When a thrown robot rolls over, its antenna mast must fold and stand up again; this piece is the mast's flexible body, and turning it by hand must also screw the mast on and off. At the bottom, from the base's top face, it meets a brass foot: a flange 14.6 mm across to 0.8 mm, a knurled neck of 11.4 mm to 5, and a barb of 13 mm that tapers to 11 at 7.5. On top it holds a whip antenna by a 6.2 mm spigot, 16 mm long, with a 7.6 mm barb 10 mm below its shoulder, at least 100 mm above the base; a 1.4 mm cable runs inside. Yearly need: 500.

The mast has to bend flat and recover, so I mould it in TPU. The same stretch lets it strip off the core and snap over both barbs, with no glue or screws.

The length is 116 mm, which lifts the whip's shoulder clear of the 100 mm asked. The outside tapers from 19 mm at the foot to 13.2 at the top. Between the two fittings the bore narrows too, from 10.8 to 5.6 mm, so the wall stays about 4 mm thick and the bend spreads along the mast. The cable has room all the way.

At both ends the bore copies the fitting it holds and is 0.1 mm smaller in radius on neck and barb. At the foot, that squeeze on the knurl passes the turn of the hand to the brass. Round the flange the bore is 0.1 mm larger, so the sleeve can sit down on the base.

The part in CadQuery (millimetres):

```python
"""Mast sleeve."""

import cadquery as cq

LEAD_IN = 0.4
BASE_T = 8.5
FERRULE_D = 12
FERRULE_Z = 2.3
FERRULE_L = 13.7
FERRULE_FLANGE_D, FERRULE_FLANGE_T, FERRULE_NECK_D, FERRULE_NECK_L, FERRULE_BARB_D = 14.6, 0.8, 11.4, 4.2, 13  # the neck has a straight knurl, by which the sleeve turns it
SLEEVE_L, SLEEVE_D, SLEEVE_TOP_D, SLEEVE_SEAM_Z = 116, 19, 13.2, 79
WHIP_SPIGOT_D, WHIP_SPIGOT_L, WHIP_BARB_D, WHIP_BARB_Z, SLEEVE_GRIP = 6.2, 16, 7.6, -10, 0.1


def ferrule_profile():
    """Radius and height: a spigot in the base, a flange that bears on it, and a knurled neck and a barb for the sleeve."""
    spigot, flange, neck, barb = FERRULE_D / 2 - 0.03, FERRULE_FLANGE_D / 2, FERRULE_NECK_D / 2, FERRULE_BARB_D / 2
    seat = BASE_T - FERRULE_Z
    low, high = seat + FERRULE_FLANGE_T, seat + FERRULE_FLANGE_T + FERRULE_NECK_L
    return ((spigot - LEAD_IN, 0), (spigot, LEAD_IN), (spigot, seat), (flange, seat), (flange, low), (neck, low), (neck, high), (barb, high), (barb, high + 0.4), (neck - 0.2, FERRULE_L))


def whip_spigot():
    """Radius and height, from the tip over the barb to the shoulder."""
    neck, barb = WHIP_SPIGOT_D / 2, WHIP_BARB_D / 2
    return ((neck - 0.2, -WHIP_SPIGOT_L), (neck - 0.1, WHIP_BARB_Z - 3), (barb, WHIP_BARB_Z - 0.4), (barb, WHIP_BARB_Z), (neck, WHIP_BARB_Z), (neck + 0.1, 0))


SLEEVE_FOOT = [(r + SLEEVE_GRIP * (1 if k < 2 else -1), z + FERRULE_Z - BASE_T) for k, (r, z) in enumerate(ferrule_profile()[3:])]
SLEEVE_MOUTH = [(r - SLEEVE_GRIP, z + SLEEVE_L) for r, z in whip_spigot()]

seam = (SLEEVE_D + (SLEEVE_TOP_D - SLEEVE_D) * SLEEVE_SEAM_Z / SLEEVE_L) / 2
sleeve = (
    cq.Workplane("XZ")
    .polyline([
        (SLEEVE_D / 2, 0),
        (seam + 0.1, SLEEVE_SEAM_Z),
        (seam - 0.1, SLEEVE_SEAM_Z),
        (SLEEVE_TOP_D / 2, SLEEVE_L),
        *reversed(SLEEVE_FOOT + SLEEVE_MOUTH),
    ])
    .close()
    .revolve(360, (0, 0, 0), (0, 1, 0))
    .faces(">Z")
    .edges(cq.selectors.RadiusNthSelector(-1))
    .fillet(1.5)
)

result = sleeve
```
